- Closes the front of a spindle housing and clamps the outer rings of its thrust bearings.
- The cap's first 2 mm stand ahead of the housing, as the cylinder's 25 h7 nose.
- Depths are from the housing's front face. Its bore is 25.02 mm to 2 deep, M25 x 0.75 to 11 deep, then 24.25 mm to 20 deep, and 24 mm round the bearings.
- The bearing's outer ring starts 21 deep; clamp it outside 21.6 mm diameter. It pushes forward with up to 400 N.
- A 17.5 mm shaft end turns at 3,000 rpm from 11.5 deep rearward.
- A 6 mm screw slides through the middle. The 11.5 mm rod end on it comes in to 7.5 deep, and is unscrewed before the cap comes off.
- It carries a felt wiper, 12.5 x 1.5, and a rubber stop ring, 17.5 outside, 12.5 inside, 2.5 thick, whose front stands 3.5 ahead of the face.
- Workshop dust. Must come off for service from the front. 1,500 a year.

Apart from two spanner holes, all the surfaces are round and share an axis, so the cap is turned from 6061. Pilot, thread and clamping face are cut in one chucking, which keeps the face square to the thread.

The cap is 23 mm long. A 24.99 mm pilot centres it, 6 mm of thread holds it, and a sleeve reaches back to the bearing. The sleeve is 23.6 mm outside and 21 mm inside, so the shaft end has 1.75 mm of room all round. Its chamfered end bears from 21.6 to 23 mm across: 400 N on 49 mm² is 8.2 MPa.

In front, a 12.54 mm well takes the rod end with 0.5 mm to spare at each side, and the felt lies at its bottom. Behind the felt a 1 mm lip leaves 0.3 mm round the screw and stays 1 mm clear of the shaft. The rubber ring sits in a 1 mm deep recess at the mouth. Two 2 mm holes in the front take a face spanner.

The model, in CadQuery:

```python
"""Front cap. z = 0 is its own front, 2 mm ahead of the housing's front face, and z points forward."""

import math
import cadquery as cq


def steps(*rows, start=0):
    """A turned contour (radius, z) from rows (diameter, length, chamfer in front, chamfer behind). A bore's chamfers are negative."""
    points, z = [], start
    for d, length, front, rear in ((*row, 0, 0)[:4] for row in rows):
        points += [(d / 2 - front, z)] * bool(front) + [(d / 2, z - abs(front))]
        z -= length
        points += [(d / 2, z + abs(rear))] + [(d / 2 - rear, z)] * bool(rear)
    return points


PRESS = 0.01
BOND = 0.04
EDGE = 0.3
THREAD_START = 0.5
POINT = 0.3
NOSE_D = 25
CAP_L, CAP_PILOT, CAP_RELIEF, CAP_THREAD, CAP_SLEEVE_D = 23, 3, 2, 6, 23.6
RING_D = 17.5
RING_IN = 1
FELT_D = 12.5
WELL_L = 11.5
LIP_D = 6.6
LIP_T = 1
CAP_PINS, CAP_PIN_D, CAP_PIN_DEPTH = [(0, 10.6), (0, -10.6)], 2, 2  # for a face spanner
SHOULDER_D = 21
CAP_OUTSIDE = steps((NOSE_D - PRESS, CAP_PILOT, EDGE), (CAP_SLEEVE_D, CAP_RELIEF), (NOSE_D, CAP_THREAD, 0, THREAD_START),
                    (CAP_SLEEVE_D, CAP_L - CAP_PILOT - CAP_RELIEF - CAP_THREAD, 0, EDGE))
CAP_WELL = steps((RING_D + BOND, RING_IN, -EDGE), (FELT_D + BOND, WELL_L - RING_IN, -EDGE))
CAP_HOLLOW = steps((SHOULDER_D, CAP_L - WELL_L - LIP_T, 0, -EDGE), start=-WELL_L - LIP_T)


def turned(outside, inside=None):
    """A turned shape, between two contours."""
    inside = inside or [(0, outside[0][1]), (0, outside[-1][1])]
    points = outside + inside[::-1]
    points = [p for p, q in zip(points, points[1:] + points[:1]) if math.dist(p, q) > 1e-6]
    return cq.Workplane("XZ").polyline(points).close().revolve(360, (0, 0), (0, 1))


cap = turned(CAP_OUTSIDE, CAP_WELL + steps((LIP_D, LIP_T), start=-WELL_L) + CAP_HOLLOW)

pin_hole = turned(steps((CAP_PIN_D, CAP_PIN_DEPTH)) + [(0, -CAP_PIN_DEPTH - POINT * CAP_PIN_D)])
for x, y in CAP_PINS:
    cap = cap.cut(pin_hole.translate((x, y, 0)))

result = cap
```
